- Needed: 60,000 a year, three to each gear puller.
- Job: hook behind a gear's rim and pull it along its shaft.
- Datum: the working pivot, x outward from the shaft, y up.
- Pivot: an 8 mm bolt between two straps 12 mm apart and 17.5 mm wide. A second pivot about 18 mm higher gives a deeper reach.
- Hook face: at y = −67, pointing inward, with at least 5 mm under the rim. The rim's edge is at x = −4.5 and rises 48 mm from the hook face. There is 15 mm of room below that face.
- The upper end carries a second hook, facing outward, for use with the jaw turned end for end. It must pass between the straps.
- Prop: a rounded lug bears on the inner side near (−18, 37).
- Load: 7.2 kN on the hook's toe, its line passing through (−28, 37).
- Greasy, damp surroundings.

Clearing the rim bends the jaw outward, and its shank ends up about 23 mm from the line of pull. That makes 166 N m. On a shank 8 mm thick and 16 mm deep, bending and direct pull come to roughly 560 MPa, so the jaw is C45 hardened to 42 HRC.

Room under the rim is short, so the hooks gain strength in width. The long one flares to 14 mm. The short one stops at 11 mm to pass between the straps.

Such changes of section suit drop forging, with the jaw lying flat, parted at mid-thickness and drafted 10 degrees. Raised eyes bring the pivots to 12 mm for the straps, and forged dimples serve as the holes' chamfers. Draft would leave each hook face as a ridge, so 2 mm of stock is milled off. The throats keep R2 against cracking. Zinc plating is followed by baking, because steel this hard can crack from hydrogen.

The model, in FreeCAD:

```python
"""Jaw."""

import FreeCAD as App
import Part
from FreeCAD import Vector
from math import copysign, cos, hypot, radians, sin, tan

PIVOT_HOLE = 8.4  # ISO 273 fine, for the 8 mm bolt; no bush
CHEEK = 12  # across the eyes, which the straps bear on; the short hook passes between the straps
LONG_THROAT, SHORT_THROAT = (0, -67), (-3.5, 54.5)
THROAT_R = 2  # a sharper throat would crack in the quench or under the pull
HOOK_LENGTH, TOE_HEIGHT = 9.5, 5
LONG_HEEL, SHORT_HEEL, HEEL_R = (12, -78.5), (-15.5, 66.5), 9
BACK_BOW, BACK_BOW_R = (21.5, -33.5), 125
NECK_BOW, NECK_BOW_R = (-4, 44), 20
PROP_BOW, PROP_BOW_R = (-19.5, 32), 80
BELLY_BOW, BELLY_BOW_R = (3, -37), 100
SHANK_T, LONG_HOOK_T, SHORT_HOOK_T = 8, 14, 11
LONG_FLARE, SHORT_FLARE = (-52, -67), (40, 52)  # from shank to hook, along y
HOLE_PITCH, HOLE_SLANT, EYE_D, EYE_ROOT_R = 19, 18, 18, 1
HOLE_MOUTH, MOUTH_DEPTH = 10, 1  # forged dimples, which stay as the holes' chamfers
JAW_DRAFT, JAW_EDGE_R = 10, 1.2
HOOK_STOCK, FORGED_THROAT_R, HOOK_CUT = 2, 3, 10  # milled off the hook faces, draft included
JAW_HOLES = [(0, 0), (-HOLE_PITCH * sin(radians(HOLE_SLANT)), HOLE_PITCH * cos(radians(HOLE_SLANT)))]
LONG_TOE, SHORT_TOE = LONG_THROAT[0] - HOOK_LENGTH, SHORT_THROAT[0] + HOOK_LENGTH


def top_rim(forging):
    """The edges between a half forging's top and its drafted sides."""
    edges = []
    for face in forging.Faces:
        u_min, u_max, v_min, v_max = face.ParameterRange
        if face.normalAt((u_min + u_max) / 2, (v_min + v_max) / 2).z > 0.5:
            edges += face.Edges
    return [edge for edge in edges if sum(edge.isSame(other) for other in edges) == 1]


def is_toe(edge):
    """Whether an edge rises from a corner of a toe."""
    return edge.CenterOfMass.z > 1 and any(round(end.X, 3) in (LONG_TOE, SHORT_TOE) for end in edge.Vertexes)


def is_eye_root(edge):
    """Whether an edge runs round the foot of an eye, on the shank's top or its rounded rim."""
    if edge.Degenerated:
        return False
    mid = edge.valueAt((edge.FirstParameter + edge.LastParameter) / 2)
    if not SHANK_T / 2 - JAW_EDGE_R < mid.z < SHANK_T / 2 + 0.01:
        return False
    eye_r = EYE_D / 2 - mid.z * tan(radians(JAW_DRAFT))
    return any(abs(hypot(mid.x - x, mid.y - y) - eye_r) < 0.01 for x, y in JAW_HOLES)


def jaw_outline(height):
    """The forging at a height above its parting, with stock on both hook faces."""
    (long_x, long_y), (short_x, short_y) = LONG_THROAT, SHORT_THROAT
    corners = [((long_x, long_y + HOOK_STOCK), FORGED_THROAT_R), ((LONG_TOE, long_y + HOOK_STOCK), 0),
               ((LONG_TOE, long_y - TOE_HEIGHT), 0), (LONG_HEEL, HEEL_R), (BACK_BOW, BACK_BOW_R), (NECK_BOW, NECK_BOW_R),
               ((short_x, short_y - HOOK_STOCK), FORGED_THROAT_R), ((SHORT_TOE, short_y - HOOK_STOCK), 0),
               ((SHORT_TOE, short_y + TOE_HEIGHT), 0), (SHORT_HEEL, HEEL_R), (PROP_BOW, PROP_BOW_R), (BELLY_BOW, BELLY_BOW_R)]
    inset = height * tan(radians(JAW_DRAFT))
    points = [Vector(x, y, height) for (x, y), _ in corners]
    bends = []
    for i, (_, radius) in enumerate(corners):
        before = (points[i] - points[i - 1]).normalize()
        after = (points[(i + 1) % len(points)] - points[i]).normalize()
        inward = Vector(-before.y, before.x, 0)
        bend = before.cross(after).z / (1 + before.dot(after))  # tangent of half the turn, negative in a hollow
        corner = points[i] + inward * inset - before * (inset * bend)
        if not radius:
            bends.append([corner])
            continue
        r = copysign(radius, bend) - inset  # negative in a hollow
        start = corner - before * (r * bend)
        end = corner + after * (r * bend)
        center = start + inward * r
        bends.append([start, center + (corner - center).normalize() * abs(r), end])
    edges = []
    for i, bend in enumerate(bends):
        edges.append(Part.LineSegment(bends[i - 1][-1], bend[0]).toShape())
        if len(bend) == 3:
            edges.append(Part.Arc(*bend).toShape())
    return Part.Wire(edges)


def flare(start, end):
    """A curve that leaves and arrives level."""
    level = Vector(0, 1, 0)
    curve = Part.BSplineCurve()
    curve.interpolate([start, end], InitialTangent=level, FinalTangent=level)
    return curve.toShape()


def make_eye(x, y):
    top_r = EYE_D / 2 - CHEEK / 2 * tan(radians(JAW_DRAFT))
    eye = Part.makeCone(EYE_D / 2, top_r, CHEEK / 2, Vector(x, y, 0))
    return eye.makeFillet(JAW_EDGE_R, [edge for edge in eye.Edges if edge.BoundBox.ZMin > CHEEK / 4])


def make_jaw_forging():
    jaw = Part.makeLoft([jaw_outline(0), jaw_outline(LONG_HOOK_T / 2 + 1)], True, True)
    # The shank is thin, and flares out to each hook
    x = -BACK_BOW[0]
    long_hook = Vector(x, LONG_FLARE[1], LONG_HOOK_T / 2)
    long_shank = Vector(x, LONG_FLARE[0], SHANK_T / 2)
    short_shank = Vector(x, SHORT_FLARE[0], SHANK_T / 2)
    short_hook = Vector(x, SHORT_FLARE[1], SHORT_HOOK_T / 2)
    ends = Part.makePolygon([
        short_hook,
        Vector(x, SHORT_HEEL[1], SHORT_HOOK_T / 2),
        Vector(x, SHORT_HEEL[1], 0),
        Vector(x, LONG_HEEL[1], 0),
        Vector(x, LONG_HEEL[1], LONG_HOOK_T / 2),
        long_hook,
    ])
    side = Part.Wire([
        flare(long_hook, long_shank),
        Part.LineSegment(long_shank, short_shank).toShape(),
        flare(short_shank, short_hook),
    ] + ends.Edges)
    jaw = jaw.common(Part.Face(side).extrude(Vector(2 * BACK_BOW[0], 0, 0)))
    # Rounded flanks and toes
    toes = [edge for edge in jaw.Edges if is_toe(edge)]
    jaw = jaw.makeFillet(JAW_EDGE_R, top_rim(jaw) + toes)
    # Raised eyes for the straps to bear on
    jaw = jaw.fuse([make_eye(x, y) for x, y in JAW_HOLES]).removeSplitter()
    jaw = jaw.makeFillet(EYE_ROOT_R, [edge for edge in jaw.Edges if is_eye_root(edge)])
    mouths = [
        Part.makeCone(HOLE_MOUTH / 2 - MOUTH_DEPTH, HOLE_MOUTH / 2, MOUTH_DEPTH, Vector(x, y, CHEEK / 2 - MOUTH_DEPTH))
        for x, y in JAW_HOLES
    ]
    jaw = jaw.cut(mouths)
    return jaw.fuse(jaw.mirror(Vector(0, 0, 0), Vector(0, 0, 1)))


def make_hook_cut(x, y):
    corner = Vector(x - HOOK_LENGTH, y - HOOK_CUT / 2, -LONG_HOOK_T)
    box = Part.makeBox(2 * HOOK_LENGTH, HOOK_CUT, 2 * LONG_HOOK_T, corner)
    return box.makeFillet(THROAT_R, [edge for edge in box.Edges if edge.BoundBox.ZLength > LONG_HOOK_T])


# Flat hook faces: level at 100 mm spread, toe up on smaller work
hook_cuts = [
    make_hook_cut(LONG_TOE, LONG_THROAT[1] + HOOK_CUT / 2),
    make_hook_cut(SHORT_TOE, SHORT_THROAT[1] - HOOK_CUT / 2),
]
pivot_holes = [Part.makeCylinder(PIVOT_HOLE / 2, 2 * CHEEK, Vector(x, y, -CHEEK)) for x, y in JAW_HOLES]

result = make_jaw_forging().cut(hook_cuts).cut(pivot_holes)
Part.show(result)
```
